A robot's hollow head is made of a face shell and a removable rear shell, both ABS and 2.5 mm thick, that meet in an upright plane. This part stiffens that seam from inside and carries the head, which weighs less than 1 kg, on the neck.

Heights are from the neck's lower edge, on the centreline. The neck bracket is 32 mm wide, reaches up to 100 mm and has M5 threads at 12 and 87 mm. Its face lies 3 mm ahead of the seam. Two 12 mm ABS posts for the rear shell's screws start at 30 and 189 mm. The eye circuit board, 104 x 42 mm and centred at 155 mm, sits 48 mm ahead of the seam and must come out backward for repair. Inside, the head is up to 167 mm wide and 272 mm high. Indoor use; 200 a year.

Because the shells meet in a flat plane, a flat frame can back the whole seam. It is routed from 6 mm ABS, the shells' own material, so one adhesive bonds it to the face. A laser would melt the edges of such thick ABS and give off toxic fumes, hydrogen cyanide among them.

The sheet straddles the seam, 3 mm to each side. The face is glued to its front half, and the rear shell locates round the other. The outline follows the inside of the head, less 0.15 mm for glue.

A 110 x 48 mm window lets the eye board out with 3 mm to spare all round. Two 5.5 mm holes take the neck screws, and two 12.3 mm holes hold the posts with room for adhesive. The upper post comes within 4 mm of the window. I accept that narrow web because it carries only one screw of a light shell.

The part in CadQuery (millimetres):

```python
"""Head frame. Backs the seam of the head and is screwed to the neck bracket; the eye board comes out through its window.

Heights in the constants are from the floor, with the neck's lower edge at 1285. The finished part lies flat: its origin is the middle
of the window, 155 mm above that edge, on the rear face; y points up the head and z forward.
"""

import math
import cadquery as cq

SPOKES = 32  # points round a section
BOND = 0.15
HEAD_PARTING = 160
HEAD = [(z, half, front, back, HEAD_PARTING, 2) for z, half, front, back in [
    (1270, 41, 119, 199),
    (1300, 41, 119, 199),
    (1322, 41, 118, 199),
    (1336, 43, 110, 201),
    (1349, 48, 98, 207),
    (1366, 58, 88, 220),
    (1390, 71, 81, 242),
    (1420, 81, 77, 262),
    (1455, 86, 76, 271),
    (1485, 83, 80, 267),
    (1512, 73, 92, 252),
    (1538, 52, 112, 225),
    (1554, 28, 133, 194),
    (1560, 4, 156, 165),
]]
HEAD_WALL = 2.5
NECK_END = 1285
HEAD_FRAME_T, HEAD_POST_D, HEAD_POSTS_Z = 6, 12, (1315, 1474)
EYE_BOARD = (104, 42)
EYE_BOARD_Z = 1440
EYE_BOARD_ROOM = 3
NECK_SCREWS_Z = (1297, 1372)


def eased(rows, count):
    """Rows at even steps on smooth curves through the given ones."""
    steps = [math.dist(a[:4], b[:4]) for a, b in zip(rows, rows[1:])]
    rates = [[(v - u) / h for u, v in zip(a, b)] for a, b, h in zip(rows, rows[1:], steps)]
    slopes = [rates[0], *([(p * g + q * h) / (h + g) for p, q in zip(a, b)] for a, b, h, g in zip(rates, rates[1:], steps, steps[1:])), rates[-1]]
    out = []
    for i in range(count):
        s, k = i * sum(steps) / (count - 1), 0
        while k < len(steps) - 1 and s > steps[k]:
            s, k = s - steps[k], k + 1
        t, h = s / steps[k], steps[k]
        out.append([(1 + 2 * t) * (1 - t) ** 2 * a + t * (1 - t) ** 2 * h * p + t * t * (3 - 2 * t) * b + t * t * (t - 1) * h * q
                    for a, b, p, q in zip(rows[k], rows[k + 1], slopes[k], slopes[k + 1])])
    return out


def oval(n):
    """Points round a unit superellipse."""
    turns = [(math.cos(k * math.tau / SPOKES), math.sin(k * math.tau / SPOKES)) for k in range(SPOKES)]
    return [(c / (r := (abs(c) ** n + abs(s) ** n) ** (1 / n)), s / r) for c, s in turns]


def level_rings(rows, count):
    """Level sections, each starting at the front."""
    return [[cq.Vector(half * s, mid - c * (mid - front if c > 0 else back - mid), z) for c, s in oval(n)]
            for z, half, front, back, mid, n in eased(rows, count)]


def inset_rings(rings, inset):
    """The sections moved inward, square to the surface; the end sections stay level and the last one is a shut tip."""
    out, last = [], len(rings) - 1
    for k, ring in enumerate(rings):
        before, after = rings[max(k - 1, 0)], rings[min(k + 1, last)]
        normals = [(ring[(j + 1) % SPOKES] - ring[j - 1]).cross(after[j] - before[j]).normalized() for j in range(SPOKES)]
        points = [p - n * inset for p, n in zip(ring, normals)]
        if k == 0:
            level = sum(p.z for p in points) / SPOKES
            points = [cq.Vector(p.x, p.y, level) for p in points]
        elif k == last:
            level = ring[0].z - inset
            points = [p + (p - q) * ((level - p.z) / (p.z - q.z)) for p, q in zip(points, out[-1])]
        out.append(points)
    return out


def lofted(rings, inset=0):
    return cq.Solid.makeLoft([
        cq.Wire.assembleEdges([cq.Edge.makeSpline(ring, periodic=True, parameters=list(range(SPOKES + 1)))])
        for ring in inset_rings(rings, inset)
    ])


HEAD_RINGS = level_rings(HEAD, 30)

CLEARANCE = {3: 3.4, 4: 4.5, 5: 5.5, 6: 6.6, 8: 9}

HEAD_FRAME_FACE = HEAD_PARTING - HEAD_FRAME_T / 2
HEAD_FRAME_SEAT = cq.Plane(origin=(0, HEAD_FRAME_FACE + HEAD_FRAME_T, EYE_BOARD_Z), xDir=(1, 0, 0), normal=(0, -1, 0))

# the inside of the head, cut at the seat and ending at the neck's lower edge
head = lofted(HEAD_RINGS, HEAD_WALL + BOND).moved(HEAD_FRAME_SEAT.location.inverse)
section = cq.Face.makePlane(400, 400, cq.Vector(0, NECK_END - EYE_BOARD_Z + 200, 0)).intersect(head)
frame = cq.Workplane(obj=section).wires().toPending().extrude(HEAD_FRAME_T)

window = (
    cq.Workplane("XY")
    .rect(*(size + 2 * EYE_BOARD_ROOM for size in EYE_BOARD))
    .extrude(HEAD_FRAME_T)
    .edges("|Z")
    .fillet(6)
)
frame = frame.cut(window)

for heights, d in ((NECK_SCREWS_Z, CLEARANCE[5]), (HEAD_POSTS_Z, HEAD_POST_D + 2 * BOND)):
    holes = (
        cq.Workplane("XY")
        .pushPoints([(0, z - EYE_BOARD_Z) for z in heights])
        .circle(d / 2)
        .extrude(HEAD_FRAME_T)
    )
    frame = frame.cut(holes)

result = frame
```
